Two discs on a common hub drive each metal track of a small robot. This one takes the hub's whole torque and passes half to its partner. Radii are from the hub's axis.

- Torque up to 0.76 N m, either way, at up to 123 rpm
- Hub: 11 mm shoulder; on it a 7 mm spigot, 1.8 mm high, with flats 5.5 mm apart. An M4 screw with a 9 mm washer clamps the disc
- Partner disc on three M3 standoffs at radius 9, 120° apart; the teeth of both must line up
- Track pitch 7.8 mm; one turn moves it 120 to 130 mm
- The teeth push on round knuckles of 3.6 mm diameter, in openings 3.2 mm wide
- The track wraps the disc by only 30°; teeth mustn't reach the tread, 3.3 mm beyond the pin line
- Dust, no lubrication
- 2,000 a year

Sixteen teeth of 7.8 mm pitch give 125 mm a turn and a pitch radius of 20 mm. At 2,000 a year the profile is cut by laser, from 2 mm 5052, and anodised. In the 3.2 mm openings this leaves 0.6 mm on each side.

With 30° of wrap only one or two teeth pull at once, so their shape matters. Each flank is an arc about the neighbouring seat, which puts it square to the link where it drives, and the pull doesn't lift the track. Each tip rises midway between two pins, where the straight link lies 0.4 mm inside the pitch circle. At a tip diameter of 46.4 mm, 3.2 mm above that circle would make 3.6 mm above the pin line, and the tips would pass the tread's 3.3 mm by 0.3 mm. The tip diameter is therefore 45.4 mm: the tips stand 3.1 mm above the pin line, and the flanks still drive, as they do so lower down. The partner disc's designer is asked for the same 45.4 mm.

The bore copies the spigot with 0.1 mm of play all round, so the flats carry the torque. The disc is 0.2 mm thicker than the spigot is high, so the washer clamps the disc itself. Three windows lighten it between the screw holes, and a 2.5 mm location hole lines its teeth up with the partner's.

The model, in build123d:

```python
"""Outer toothed disc."""

import math
from build123d import *

def polar(centre, radius, angle):
    return centre[0] + radius * math.cos(math.radians(angle)), centre[1] + radius * math.sin(math.radians(angle))


def heading(a, b):
    return math.degrees(math.atan2(b[1] - a[1], b[0] - a[0]))


SHEET = 2
PITCH = 7.8
BARREL_R = 1.8
WINDOW_ANGLE, WINDOW_CORNER = 66, 1.2
DISC_HOLE, MARK_D, MARK_R = 3.2, 2.5, 13.5
TEETH = 16
SPROCKET_D = 45.4  # the tips stand 3.1 beyond the pin line, short of the tread's 3.3
SPROCKET_SCREW_R = 9
PITCH_R = PITCH / 2 / math.sin(math.pi / TEETH)
SEAT_R, ROOT_PLAY, TOOTH_CORNER = BARREL_R + 0.2, 0.1, 0.7
SPROCKET_WINDOW = (11, 15)
HUB_D = 11
HUB_SPIGOT, HUB_FLATS = 7, 5.5  # in the outer disc, which is clamped to the shoulder round it


def window_sketch(inner, outer):
    """Three windows between the spokes, which lie at 30, 150 and 270 degrees."""
    with BuildSketch() as window:
        Circle(outer)
        Circle(inner, mode=Mode.SUBTRACT)
        Polygon((0, 0), polar((0, 0), 2 * outer, -WINDOW_ANGLE / 2), polar((0, 0), 2 * outer, WINDOW_ANGLE / 2), align=None, mode=Mode.INTERSECT)
        fillet([v for v in window.vertices() if abs(v.Y) > 1], WINDOW_CORNER)
    with BuildSketch() as windows:
        with PolarLocations(0, 3, 90):
            add(window.sketch)
    return windows.sketch


SPOKES = (30, 150, 270)


def toothed_sketch(keyed):
    """A sprocket disc with a tooth gap on the y axis: the outer one is keyed to the hub's flats, the inner one sits on its stem."""
    windows, step = window_sketch(*SPROCKET_WINDOW), 360 / TEETH
    seat, neighbour = (polar((0, 0), PITCH_R - BARREL_R - ROOT_PLAY + SEAT_R, angle) for angle in (90, 90 - step))
    flank = [polar(neighbour, math.dist(seat, neighbour) - SEAT_R, heading(neighbour, seat) - angle) for angle in (0, 22, 44)]
    with BuildSketch() as gap:  # each flank is an arc about the next seat: square to the link where it drives, so that the pull doesn't lift the track
        with BuildLine():
            ThreePointArc(*flank)
            ThreePointArc(*[(-x, y) for x, y in flank])
            ThreePointArc(flank[0], polar(seat, SEAT_R, 270), (-flank[0][0], flank[0][1]))
            Line(flank[2], (-flank[2][0], flank[2][1]))
        make_face()
    with BuildSketch() as bore:
        Circle((HUB_SPIGOT if keyed else HUB_D) / 2 + 0.1)
        if keyed:
            Rectangle(HUB_D, HUB_FLATS + 0.2, mode=Mode.INTERSECT)
    with BuildSketch() as disc:
        Circle(SPROCKET_D / 2)
        with PolarLocations(0, TEETH):
            add(gap.sketch, mode=Mode.SUBTRACT)
        fillet([v for v in disc.vertices() if math.hypot(v.X, v.Y) > SPROCKET_D / 2 - 0.01], TOOTH_CORNER)
        add([windows, bore.sketch], mode=Mode.SUBTRACT)
        with PolarLocations(SPROCKET_SCREW_R, 3, SPOKES[0]):
            Circle(DISC_HOLE / 2, mode=Mode.SUBTRACT)
        with Locations((0, -MARK_R - 0.5)):  # location hole
            Circle(MARK_D / 2, mode=Mode.SUBTRACT)
    return disc.sketch


keyed = True

outline = toothed_sketch(keyed)
with BuildPart() as disc:
    extrude(outline, amount=SHEET, dir=(0, 0, 1))

result = disc.part
```
